To free a valve's seal for service, a technician flips up this lever. It pulls a bar up by about 0.8 mm and must stay up by itself. All sizes are from the pivot, a 1.5 x 6 mm coiled pin through the 2.95 mm bar, which ends 1.7 mm above it.

Springs pull the bar down with 180 N, plus 85 N for each millimetre of lift. The lever works against a hardened washer, 8 mm across, whose top is 1.9 mm below the pivot. When shut it must carry none of the spring load, even after the seal has worn 0.5 mm. The roof is 2 mm below the pivot and ends 18.1 mm in front of it. Behind, another lever's tip stands 5.9 mm away.

A 100 N thumb on the shut lever must not unseat the seal. It is greased, in an 80 °C oven, and 1,000 are made yearly.

The lever is a cam with a handle, milled from 420 and hardened, since it rubs on a hard washer under load.

Shut, its sole lies 1.3 mm below the pivot, 0.6 mm clear of the washer, which covers the wear. Raised 105 degrees, it stands on a flat back 2.7 mm from the pivot, so the bar rises 0.8 mm. On the way it passes over a rounded heel at 2.79 mm. That last 0.08 mm of drop keeps it up.

The springs pull with at most 255 N, and the cam bears at most 1.6 mm to the side of the pivot. With the handle 20 mm long, that is at most 255 × 1.6 / 20 = 20 N at the tip, before friction.

Pressed shut, the handle lands on the roof's end, about 17.7 mm out. A 100 N thumb at the tip then pulls the bar with only 100 × 2.3 / 17.7 = 13 N. The cam's toe lies only 0.8 mm below the pivot, so that this holds on a worn seal too: at 0.5 mm of wear the handle still lands first, with the cam 0.05 mm clear of the washer. A toe at 1.05 mm would land first after about 0.3 mm of wear, on the washer's edge 4 mm out. Such a push would then pull the bar with 100 × 16 / 4 = 400 N, far more than the springs hold, and unseat the seal: at 0.5 mm of wear it would lift the bar by about 0.2 mm. The fork is 3.3 mm wide for the bar, and leaves two cheeks of 1.55 mm for the pin.

CAD program (CadQuery, mm):

```python
"""Unloading lever."""

from math import radians, sqrt, tan
import cadquery as cq

lead_in = 0.5  # radius on the handle's tip and on the top corner of the back
lever_w, lever_edge, cove_r = 6.4, 0.2, 2.8
fork_w, fork_end, fork_r = 3.3, 1.5, 0.76
pivot_d = 1.5
unload_cam = dict(length=20, top=4, under=0.5, toe=(4.7, -0.8), sole=(0.5, -1.3), heel=(-3.15, -1.3), lean=15, heel_r=1.2, fork=2.4)  # pressed shut, the handle lands before the toe, even with the seal worn by 0.5


def lever_outline(cam):
    """The side of a lever in (x, z). Raised, it stands past centre on its leaning back."""
    (toe_x, toe_z), (heel_x, heel_z), under, top = cam["toe"], cam["heel"], cam["under"], cam["top"]
    cove_end = (toe_x + sqrt(cove_r ** 2 - (cove_r - under + toe_z) ** 2), under)
    return (
        cq.Workplane("XZ")
        .moveTo(toe_x, toe_z)
        .lineTo(*cam["sole"])
        .lineTo(heel_x, heel_z)
        .lineTo(heel_x + (top - heel_z) * tan(radians(cam["lean"])), top)
        .lineTo(cam["length"], top)
        .lineTo(cam["length"], under)
        .lineTo(*cove_end)
        .tangentArcPoint(cam["toe"], relative=False)
        .close()
    )


cam = unload_cam

lever = lever_outline(cam).extrude(lever_w / 2, both=True)
lever = lever.edges("|Y").edges("<X").fillet(cam["heel_r"])
lever = lever.edges("|Y").edges(">Z").edges("<X").fillet(lead_in)
lever = lever.edges("|Y").edges(">X").fillet(lead_in)
lever = lever.faces("|Y").edges().chamfer(lever_edge)

# fork for the stem
fork = (
    cq.Workplane("XY", origin=(cam["heel"][0], 0, cam["fork"]))
    .slot2D(2 * (fork_end - cam["heel"][0]) + fork_w, fork_w)
    .extrude(-lever_w)
    .faces(">Z").edges().fillet(fork_r)
)
pivot = cq.Workplane("XZ").circle(pivot_d / 2).extrude(lever_w / 2, both=True)

result = lever.cut(fork).cut(pivot)
```
